- Front cap of a robot's wrist; it holds the bearing on which the torch flange turns.
- Datum: the housing's front face, 108 mm across, forwards positive. In it: a seat 84 H7, 2 mm deep; eight M4 threads on a 95 mm circle, the first at 22.5°; a 4 mm locating pin standing 4 mm out, 47.5 mm to the right; a gear shaft's 22 mm bore, 40.7 mm to the left, which the cap shuts. The joint gets flange sealant.
- Crossed-roller bearing, 60 x 76 x 8, from 4 to 12 mm. A steel ring behind it, standing on the seat's floor, clamps its outer ring.
- Lip seal 65 x 75 x 4 ahead of the bearing, on a 65 mm shaft.
- The flange's disc, 88 mm across, starts at 20 mm.
- The wrist swings between walls 58 mm from the axis.
- About 6 N·m of tilting moment at rest; IP56, spatter.
- 400 yearly.

The cap must centre the bearing and grip it, so seat and spigot have to run true. I turn it from 6061, counterbore it for the screws and paint it. At 108 mm across it is flush with the housing and leaves 4 mm to the walls.

The spigot is 83.99 mm for the 84 seat and 1.8 mm long. It ends 0.2 mm above the seat's floor, so only the steel ring stands there and the screws really clamp the bearing. The bearing's 76 mm bore ends in a shoulder at 12 mm, opened to 71 mm so that it touches the outer ring alone. Ahead of that web, a 75 mm bore takes the seal.

The front ends at 18 mm, 2 mm behind the turning disc. The M4 heads lie in counterbores 6 mm deep, which are partly open to the outside where the edge steps down, and stay 2 mm below the front. A reamed hole for the pin fixes the angle, because a slot for a 4 mm key in the front face marks the flange's zero.

The model, in CadQuery:

```python
"""J6 cap. z points forwards from the spigot's free end, which lies 1.8 behind the housing's front face; x points to the left and y up."""

import math
import cadquery as cq

LEAD_IN = 0.5  # chamfer on seats, spigots and shaft ends
DRILL_POINT = 140
SMALL_GRIP = 0.01  # what the cap's spigot is smaller than its seat
NOTCH = 4  # a key of this width enters the two zero notches of a joint when its axis stands at the mark
CLEARANCE = 4.5  # M4
COUNTERBORE = 8

WRIST_R = 54
J6_CAP_SPIGOT, J6_CAP_CIRCLE = 84, 95
J6_CAP_NOSE = 1.8  # the spigot ends short of its seat's floor, on which only the clamp ring bears
J6_CAP_DOWEL = 4

J6_BEARING, J6_SEAL = (60, 76, 8), (65, 75, 4)
J6_CAP_LENGTH, J6_SEAL_Z = J6_CAP_NOSE + 18, J6_CAP_NOSE + 13.5

spigot_r = (J6_CAP_SPIGOT - SMALL_GRIP) / 2
flange_z = J6_CAP_NOSE + 14
front_r = 98 / 2
bearing_r, bearing_z = J6_BEARING[1] / 2, J6_CAP_NOSE + 12
lip_r = 71 / 2
seal_r = J6_SEAL[1] / 2
c = LEAD_IN

# The turned blank: outside from the spigot to the front, then back through the bore
cap = (
    cq.Workplane("XZ")
    .polyline([
        (spigot_r - c, 0),
        (spigot_r, c),
        (spigot_r, J6_CAP_NOSE),
        (WRIST_R - c, J6_CAP_NOSE),
        (WRIST_R, J6_CAP_NOSE + c),
        (WRIST_R, flange_z - c),
        (WRIST_R - c, flange_z),
        (front_r, flange_z),
        (front_r, J6_CAP_LENGTH - c),
        (front_r - c, J6_CAP_LENGTH),
        (seal_r + c, J6_CAP_LENGTH),
        (seal_r, J6_CAP_LENGTH - c),
        (seal_r, J6_SEAL_Z),
        (lip_r + c, J6_SEAL_Z),
        (lip_r, J6_SEAL_Z - c),
        (lip_r, bearing_z + c),
        (lip_r + c, bearing_z),
        (bearing_r, bearing_z),
        (bearing_r, c),
        (bearing_r + c, 0),
    ])
    .close()
    .revolve(360, (0, 0), (0, 1))
)

# J6 cap holes and counterbores
front = cq.Workplane("XY", origin=(0, 0, J6_CAP_LENGTH))
cap = (
    cap.copyWorkplane(front)
    .polarArray(J6_CAP_CIRCLE / 2, 22.5, 360, 8)
    .cboreHole(CLEARANCE, COUNTERBORE, 6)
)

# Dowel hole, reamed from the back of the flange
r = J6_CAP_DOWEL / 2
core = r - 0.1
depth = J6_CAP_DOWEL + 1
deep = depth + 2
point = core * math.tan(math.radians(90 - DRILL_POINT / 2))
dowel_hole = (
    cq.Workplane("XZ", origin=(-J6_CAP_CIRCLE / 2, 0, J6_CAP_NOSE))
    .polyline([(0, 0), (r, 0), (r, depth), (core, depth), (core, deep), (0, deep + point)])
    .close()
    .revolve(360, (0, 0), (0, 1))
)
cap = cap.cut(dowel_hole)

# Zero notch: a slot that runs out of the work
zero_notch = (
    cq.Workplane("XY", origin=(0, 0, J6_CAP_LENGTH))
    .center(-50, 0)
    .slot2D(14 + NOTCH / 2, NOTCH)
    .extrude(-3)
)
cap = cap.cut(zero_notch)

result = cap
```
